- Holds a gear motor in a gripper's body and takes the pull of its lead screw, so that the gearbox doesn't.
- Datum: the body's two support ledges, z = 0, on the screw's axis. They reach from y = ±10.2 to ±18 mm. In x the back one, at y > 0, runs from -16 to 9.5 mm and the front one from -9.5 to 16 mm; beside them the body is open below the grommets.
- Body room: 53 mm in x, 36 mm in y. Ribs at z = 8.1 mm reach in to y = ±16.5 mm.
- Two M3 screws enter from the back wall at x = ±22.5, z = 4 mm.
- Motor: 32 mm face, 15.94 mm pilot, two M3 threads at y = ±13 mm, 5 mm deep. The screw's 15 mm collar ends 4 mm below the motor's face; an M8 thread follows.
- Thrust bearing: 16 mm outside, 5 mm high, under the collar.
- Two M3 board posts at (16.5, -13) and (-16.5, 13).
- Two rubber grommets for 5 mm holes at (14, 13.5) and (-14, -13.5).
- Pull: up to 1800 N for as long as a part is gripped, toward the ledges.
- 1,500 a year.

The pull should go from collar to bearing to ledges by the shortest way. The plate is 52 × 35.8 mm and 8 mm thick, so it lies between ledges and ribs with 0.1 mm to spare. In y it has 0.2 mm of play: at the room's full 36 mm, any oversize would hold the body's halves apart. The play is all at the front edge, at y = -17.8 mm; the back edge is at y = 18 mm, as the two screws draw it to the back wall. The plate is milled from 6061-T6 flat bar.

Bearing, collar and pilot need a bore 9 mm deep. With a 2.5 mm floor below it, the motor's face comes to 11.5 mm. A 32 mm boss makes up the height above the plate and clears the ribs by 0.5 mm.

The 16.02 mm bore centres the bearing and the pilot. An 8.5 mm hole lets the thread through. At 1800 N the floor's edge sees 1800 / (2π × 8 × 2.5) = 14 MPa in shear. The motor's M3 heads are sunk 3.3 mm into the underside, clear of the ledges' plane.

The model, in OpenSCAD:

```openscad
// Motor plate. Its bore holds the thrust bearing under the spindle's collar, so that the grip doesn't pull on the gearhead

$fn = 96;

// M3
M = 3;
PITCH = 0.5;
CLEAR = 3.4;
HEAD = 6;

BODY_ROOM = 18;
PLATE_PLAY = 0.2;  // off the front edge, as the screws draw the plate to the back wall
SAFETY_HOLE = [14, 13.5];
GROMMET = 5;
MOTOR_PLATE = 8;
MOTOR_PLATE_SCREW = 22.5;
GRIP_POST_AT = [[16.5, -13], [-16.5, 13]];
MOTOR_D = 32;
MOTOR_CIRCLE = 13;
THRUST_D = 16;
THRUST_HEIGHT = 5;
THRUST_FLOOR = 2.5;
SPINDLE_COLLAR = 2.5;
MOTOR_PILOT = 1.5;
MOTOR_FACE = THRUST_FLOOR + THRUST_HEIGHT + SPINDLE_COLLAR + MOTOR_PILOT;
eps = 0.5;


module plain(d, depth) {
    translate([0, 0, -eps])
        cylinder(d = d, h = depth + 2 * eps);
}

module counterbored(depth, head_depth) {
    plain(CLEAR, depth);
    translate([0, 0, -eps])
        cylinder(d = HEAD, h = head_depth + eps);
}

// A blind thread at its major diameter, with the drill's run-out below.
module tapped(depth) {
    translate([0, 0, -eps]) {
        cylinder(d = M, h = depth + eps);
        cylinder(d = M - PITCH, h = depth + 2 * PITCH + eps);
    }
}

module motor_plate_holes() {
    plain(8.5, THRUST_FLOOR);
    for (y = [MOTOR_CIRCLE, -MOTOR_CIRCLE])
        translate([0, y, 0])
            counterbored(MOTOR_FACE, 3.3);
    for (at = GRIP_POST_AT)
        translate(at)
            plain(M, MOTOR_PLATE);
    for (side = [1, -1])
        translate(SAFETY_HOLE * side)
            plain(GROMMET, MOTOR_PLATE);
    for (side = [1, -1])
        translate([side * MOTOR_PLATE_SCREW, BODY_ROOM, MOTOR_PLATE / 2])
            rotate([90, 0, 0])
                tapped(8);
}

module plate() {
    difference() {
        union() {
            linear_extrude(MOTOR_PLATE)
                translate([0, PLATE_PLAY / 2])
                    offset(r = 2) offset(delta = -2)
                        square([52, 2 * BODY_ROOM - PLATE_PLAY], center = true);
            cylinder(d = MOTOR_D, h = MOTOR_FACE);
        }
        translate([0, 0, THRUST_FLOOR])
            cylinder(r = THRUST_D / 2 + 0.01, h = MOTOR_FACE - THRUST_FLOOR + eps);
        motor_plate_holes();
    }
}

plate();
```
